- A one-way valve in the floor of a pool vacuum's debris tub. It stays shut while the robot works, and lets the water out when the robot is lifted.
- Datum: centre of the drain, on the underside of the floor.
- Floor: 3 mm thick, flat underneath, with a 4.1 mm hole in the middle.
- Around it, six windows lie between radii of 7 and 21 mm, parted by spokes 2.5 mm wide.
- Below: 12 mm to the pool floor.
- Above: a mesh with an 8 mm hole at the centre.
- Opening load: at most 80 mm of water, 0.8 kPa.
- It must go in by hand and hold without another piece.
- Chlorinated water, 5 to 35 °C; 80,000 a year.

With only 0.8 kPa to open it, the valve has to be soft and thin at its edge. An umbrella in silicone does this in one piece and keeps its spring in chlorinated water.

The disc has a radius of 24 mm, so it laps 3 mm onto the floor outside the windows. It thins from 1.8 mm at the centre to 0.9 mm at the rim, where it must lift first.

A 4 mm stem passes the hole and ends in a 5.6 mm bead. The neck is 2.7 mm long in a 3 mm floor. The 0.3 mm of stretch holds the middle of the disc to the floor. With a flat face it would not press the rim: only the pump's suction would shut that, and it would hang loose whenever the pump pauses. So the face is moulded dished, with its rim 1 mm higher than its middle. The stretch then presses the rim too, and the water needs only about 0.1 kPa to overcome that. Above the bead a thin tail is there for fingers to pull the stem through. When the cone above the bead meets the edge of the 4.1 mm hole, 14 mm of tail stand above the floor to grip; a tail 12 mm shorter would leave only 2 mm. Once fitted, the tail stands 19 mm above the tub's floor, where there is 59 mm of room.

It is pressed in a mould parted at the disc's rim. The bead is an undercut, but silicone strips off it, so no slide is needed.

CAD program (FreeCAD, mm):

```python
"""Drain flap. An umbrella valve, drawn as moulded; the middle of the face that seals lies at z = 0. Its neck is shorter than the floor is thick, which pulls the dished face flat against the floor."""

import FreeCAD as App
import Part
from FreeCAD import Vector

BODY_WALL = 3
DRAIN_R = 21
DRAIN_LAND = 3
DRAIN_STEM_D = 4
DRAIN_DISH = 1  # the rim is moulded so much higher than the middle
DRAIN_TAIL = 19  # from the neck to the tip: 14 above the floor to pull by

r, t, rim = DRAIN_STEM_D / 2, BODY_WALL - 0.3, DRAIN_R + DRAIN_LAND
points = [
    (0, -1.8), (5, -1.8), (rim, DRAIN_DISH - 0.9), (rim, DRAIN_DISH), (5, 0), (r, 0),
    (r, t), (r + 0.8, t), (r + 0.8, t + 0.6), (1.3, t + 3.5), (1.1, t + DRAIN_TAIL), (0, t + DRAIN_TAIL),
]
profile = Part.Face(Part.makePolygon([Vector(x, 0, z) for x, z in points + points[:1]]))
flap = profile.revolve(Vector(0, 0, 0), Vector(0, 0, 1), 360)

result = flap
Part.show(result)
```
